Inside every gearbox of a toy robot this gear takes the motor's worm and drives the next gear; with five gearboxes, 500,000 are made a year. It turns at up to 540 rpm on a fixed 2 mm steel pin, between case faces 1.3 mm below and 6.5 mm above the worm's axis. The acetal worm is single start, right hand, module 0.5, with a 6 mm pitch diameter, and crosses at 9 mm from the pin; the reduction there must be 24:1. The next gear, also acetal and module 0.5, lies 3.75 to 6.15 mm above the worm's axis. It has either 28 teeth at 9.65 mm from the pin or 40 at 12.65 mm. A child who forces an arm puts 0.036 N m on it. Grease is packed in once, for life.

Both mates are acetal, so I choose PA6, since unlike plastics wear each other less. Wheel and pinion are one moulding, and no joint has to carry the torque.

The single-start worm and 24:1 fix 24 teeth. They are 2.2 mm wide and lean 4.8° to lie along the worm's thread. That is so little that the wheel turns out of a plain mould.

The pinion has 10 teeth, which fits both centre distances with a profile shift of 0.3. The shift also thickens the roots and lessens the undercut that so few teeth bring. At 2.5 mm radius 0.036 N m is 14 N on a tooth; its strength is to be tested.

The gear is 7.4 mm long, leaving 0.4 mm between the case faces. The 2.15 mm bore runs free on the pin.

The model, in CadQuery:

```python
"""Worm wheel."""

import math
import cadquery as cq

MODULE, BACKLASH, PINION, PINION_SHIFT = 0.5, 0.1, 10, 0.3
WORM_WHEEL = 24
WORM_D = 6
PIN_D = 2
PIN_PLAY = 0.15
WORM_WHEEL_W = 2.2
UPPER_LEVEL = (3.75, 6.15)


def polar(radius, angle):
    return radius * math.cos(math.radians(angle)), radius * math.sin(math.radians(angle))


def teeth(count, shift=0.0):
    """An involute gear, 20 degrees, with a tooth on +x."""
    angle = math.radians(20)
    pitch = MODULE * count / 2
    base, tip, root = pitch * math.cos(angle), pitch + MODULE * (1 + 0.7 * shift), pitch - MODULE * (1.25 - shift)
    middle = (base + tip) / 2

    def involute(radius):
        roll = math.acos(min(base / radius, 1))
        return math.tan(roll) - roll

    def flank(tooth, side, radius):
        half = (math.pi / 2 + 2 * shift * math.tan(angle) - BACKLASH / 2 / MODULE) / count + involute(pitch) - involute(radius)
        return polar(radius, math.degrees(2 * math.pi * tooth / count + side * half))

    outline = cq.Workplane("XY").moveTo(*flank(-1, 1, root))
    for k in range(count):
        outline = (
            outline.lineTo(*flank(k, -1, root))
            .lineTo(*flank(k, -1, base))
            .threePointArc(flank(k, -1, middle), flank(k, -1, tip))
            .lineTo(*flank(k, 1, tip))
            .threePointArc(flank(k, 1, middle), flank(k, 1, base))
            .lineTo(*flank(k, 1, root))
        )
    return outline.close()


twist = math.degrees(WORM_WHEEL_W / (WORM_D * WORM_WHEEL))  # of each face, so that the teeth lie along the worm's thread
sections = [
    teeth(WORM_WHEEL)
    .rotate((0, 0, 0), (0, 0, 1), way * twist)
    .translate((0, 0, way * WORM_WHEEL_W / 2))
    .val()
    for way in (-1, 1)
]
pinion = teeth(PINION, PINION_SHIFT).extrude(UPPER_LEVEL[1] + 0.15)

result = (
    cq.Workplane(obj=cq.Solid.makeLoft(sections, True))
    .union(pinion)
    .faces(">Z")
    .workplane(origin=(0, 0, 0))
    .hole(PIN_D + PIN_PLAY)
)
```
